A driven wheel for turning pipe sits between the two plates of a beam, while its gears hang outside the rear plate. Two of these side plates join both halves of the carrier. We need 600 a year.

Depths run back from the wheel's mid-plane, heights from its axis.

- Inner face 72 mm sideways from the axis; the beam's nearest web is at 82 mm.
- It joins a front plate at -41 mm depth, a 6 mm plate at 45 to 51 mm and a rear plate at 128 mm.
- The beam's rear plate and rail fill 53 to 69 mm depth, up to 53 mm below the axis. The carrier slides along them.
- Wheel: 152 mm diameter, 76 mm wide.
- The gear guard is screwed on (M6) 22 mm below the axis, at 76 and 110 mm depth.
- The case's floor is screwed on (M4) 128 mm below the axis, at 84 and 116 mm depth.
- The rear bearing, at 154 mm depth, loads the pair with an estimated 5.6 kN.

The plate has to reach over the beam, so it is cut like a saddle from 8 mm S355. A laser makes that outline as easily as a rectangle.

The notch from below runs from 51 to 72 mm depth and up to 45 mm below the axis. It leaves 2 mm in front of the beam's plate, 3 mm behind the rail and 8 mm above it. Its corners have 9.5 mm radii.

Over the notch the plate is 47 mm deep. If the two ends carried the bearing load alone, each would see 5,600 N x 92 mm / 2 = 258 N m, or 88 MPa on 8 x 47² / 6 = 2,945 mm³.

Beside the wheel the top edge drops to 31 mm below the axis. Its inner corner is then 78 mm from the axis, 2 mm outside the tread. A 20 mm radius leads up to the gear case and still clears the tread by about 1 mm.

The M6 holes go through the face. The M4 holes are drilled 9 mm into the lower edge. All are tapped after welding.

CAD program (CadQuery, mm):

```python
"""Drive end. It straddles the beam's rear plate and rail."""

import cadquery as cq

PLATE, THICK_PLATE = 6, 10
BEAM_Z, BEAM_H, BEAM_GAP = 447, 125, 106
BEAM_TOP, BEAM_SIDE = BEAM_Z + BEAM_H, BEAM_GAP / 2 + PLATE
RAIL = 10
AXLE_Z = 625
CARRIER_SIDE = 51
CARRIER_LOW = -117
DECK = BEAM_TOP - AXLE_Z
CASE_T, CASE_SHOULDER = 8, -31
CASE_Y = 128
CASE_LOW, CASE_RIM, CASE_STEP, STEP_R, STRADDLE_TOP, STRADDLE_R = -128, 2, CARRIER_SIDE - PLATE, 20, DECK + 8, 9.5  # edges and inside corners of its ends
GUARD_SCREW = 6
GUARD_SCREWS = (76, 110)
GUARD_SCREW_Z = -22
LIP_Y = BEAM_SIDE + RAIL + 2
PAN_SCREW = 4
PAN_SCREWS = (84, 116)
PAN_THREAD = 9

front = THICK_PLATE - CARRIER_SIDE
outline = [
    (front, CARRIER_LOW), (CARRIER_SIDE, CARRIER_LOW), (CARRIER_SIDE, STRADDLE_TOP), (LIP_Y + 1, STRADDLE_TOP), (LIP_Y + 1, CASE_LOW),
    (CASE_Y, CASE_LOW), (CASE_Y, CASE_RIM), (CASE_STEP, CASE_RIM), (CASE_STEP, CASE_SHOULDER), (front, CASE_SHOULDER),
]
end = (
    cq.Workplane("XY")
    .polyline(outline).close()
    .pushPoints([(y, GUARD_SCREW_Z) for y in GUARD_SCREWS]).circle(GUARD_SCREW / 2)  # M6
    .extrude(CASE_T / 2, both=True)
)
end = end.edges(
    cq.selectors.BoxSelector((CARRIER_SIDE - 1, STRADDLE_TOP - 1, -1), (LIP_Y + 2, STRADDLE_TOP + 1, 1))
).fillet(STRADDLE_R)
end = end.edges(cq.selectors.NearestToPointSelector((CASE_STEP, CASE_SHOULDER, 0))).fillet(STEP_R)

pan_holes = (
    cq.Workplane("XZ", origin=(0, CASE_LOW, 0))
    .pushPoints([(y, 0) for y in PAN_SCREWS])  # M4
    .circle(PAN_SCREW / 2)
    .extrude(-PAN_THREAD)
)

result = end.cut(pan_holes)
```
